A 10 mm square key turns any one of three pinions to tighten a lathe-type chuck. Each pinion's axis crosses the chuck's axis at right angles; distances below are from that crossing.

The chuck body has a 10 mm bore from 26.5 to 36 mm and a 25 mm bore from 63.5 to 80 mm. The pinion enters from outside and must stay between 26.5 and 80 mm.

It drives a 48-tooth bevel ring with straight 30° flanks and teeth from 42 to 63 mm. At 63 mm the ring has module 2.625, its pitch line lies 10.5 mm from the pinion's axis and its tooth tips 8.15 mm. All shrink evenly toward the crossing.

A fixed 4 mm pin passes at 72 mm, its centre 12.5 mm beside the pinion's axis, and must retain the pinion.

The key applies up to 80 N m. The teeth are greased; coolant reaches the outer end. Yearly need: 4,500.

The ring fixes the tooth count: 2 × 10.5 / 2.625 = 8. At mid-face the pitch radius is 8.75 mm, so the key's 80 N m puts 80 / 0.00875 = 9.1 kN on the teeth. Root stress is estimated at 405 MPa, or about 700 MPa with the notch effect, still to be tested. Hence 20MnCr5, case-hardened for hard flanks over a tough core, and fully rounded roots.

The blank is turned, the teeth are milled, and the journals are ground after hardening. Journals of 9.96 and 24.96 mm support the teeth at both ends. The tooth tips grow to 24.9 mm, so they still pass through the 25 mm bore.

The mesh pushes the pinion outward with about 9.1 × tan 30° × sin 9.5° = 0.9 kN. A groove 4.1 mm wide and 20.6 mm in diameter catches the pin and lets the pinion turn.

The square socket is 11 mm deep and leaves 3.2 mm of wall between its corners and the groove. Its pilot drilling ends just short of the teeth, which stay solid.

The part in CadQuery (millimetres):

```python
"""Pinion."""

from math import acos, cos, degrees, pi, radians, sin, tan
import cadquery as cq

DRILL_POINT = 140
RUN = 0.04
END_PLAY = 0.05
EDGE = 0.5
SCROLL_D = 126
SCROLL_TEETH = 48
PINION_TEETH = 8
BEVEL_ANGLE = 30
BEVEL_START = 42
PINION_ADDENDUM = 1.75
PINION_DEDENDUM = 2.6
PINION_D = 25
PINION_HEAD = (64, 79)
SQUARE = 10
SQUARE_DEEP = 11
PILOT_D, PILOT_START = 10, 29
PIN_R = 72
PIN_D = 4
BEVEL_MODULE = SCROLL_D / SCROLL_TEETH
PINION_R = BEVEL_MODULE * PINION_TEETH / 2
PINION_ROOT_R = PINION_R - PINION_DEDENDUM
PINION_GROOVE_D = PINION_D - PIN_D - 0.4


def polar(r, angle):
    return r * cos(radians(angle)), r * sin(radians(angle))


def turned(*corners):
    """A turned piece, from the corners (diameter, z) of its half section."""
    section = cq.Workplane("XZ").polyline([(d / 2, z) for d, z in corners]).close()
    return section.revolve(360, (0, 0, 0), (0, 1, 0))


def point_length(d, point=DRILL_POINT):
    return d / 2 / tan(radians(point / 2))


def gear(teeth, pitch_r, tip_r, root_r, angle):
    """An involute pinion's outline with fully rounded roots, and a tooth on +x."""
    base_r = pitch_r * cos(radians(angle))

    def half(r):
        roll = acos(base_r / r)
        return degrees(pi / 2 / teeth + tan(radians(angle)) - radians(angle) - tan(roll) + roll)

    outline = cq.Workplane("XY").moveTo(*polar(base_r, -half(base_r)))
    for k in range(teeth):
        a = 360 * k / teeth
        outline = (
            outline
            .threePointArc(polar(pitch_r, a - half(pitch_r)), polar(tip_r, a - half(tip_r)))
            .threePointArc(polar(tip_r, a), polar(tip_r, a + half(tip_r)))
            .threePointArc(polar(pitch_r, a + half(pitch_r)), polar(base_r, a + half(base_r)))
            .threePointArc(polar(root_r, a + 180 / teeth), polar(base_r, a + 360 / teeth - half(base_r)))
        )
    return outline.close().val()


def pinion_blank(cone_r):
    d, (inner, outer), half = PINION_D - RUN, PINION_HEAD, PIN_D / 2 + END_PLAY
    pilot_d = PILOT_D - RUN
    taper = 4 * cone_r / SCROLL_D
    return turned(
        (0, PILOT_START), (pilot_d - 2 * EDGE, PILOT_START), (pilot_d, PILOT_START + EDGE), (pilot_d, BEVEL_START),
        (taper * BEVEL_START, BEVEL_START), (taper * inner, inner), (d, inner),
        (d, PIN_R - half), (PINION_GROOVE_D, PIN_R - half), (PINION_GROOVE_D, PIN_R + half), (d, PIN_R + half),
        (d, outer - 1), (d - 2, outer), (0, outer),
    )


def pinion_teeth():
    """Their section at the scroll's rim; it shrinks toward the chuck's axis."""
    return gear(PINION_TEETH, PINION_R, PINION_R + PINION_ADDENDUM, PINION_ROOT_R, BEVEL_ANGLE)


sections = [
    pinion_teeth().scale(2 * z / SCROLL_D).moved(cq.Location(cq.Vector(0, 0, z)))
    for z in (BEVEL_START, PINION_HEAD[0])
]
teeth = cq.Workplane(obj=cq.Solid.makeLoft(sections, True))

top = PINION_HEAD[1]
drill_d, drill_end = SQUARE + 0.2, top - SQUARE_DEEP - 2
sink_d = 1.5 * SQUARE
drilled = turned(
    (0, top), (sink_d, top), (drill_d, top - (sink_d - drill_d) / 2),
    (drill_d, drill_end), (0, drill_end - point_length(drill_d)),
)
square = cq.Workplane("XY", origin=(0, 0, top)).rect(SQUARE, SQUARE).extrude(-SQUARE_DEEP)  # for a 10 mm chuck key

result = pinion_blank(PINION_ROOT_R - 0.2).union(teeth).cut(drilled).cut(square)
```
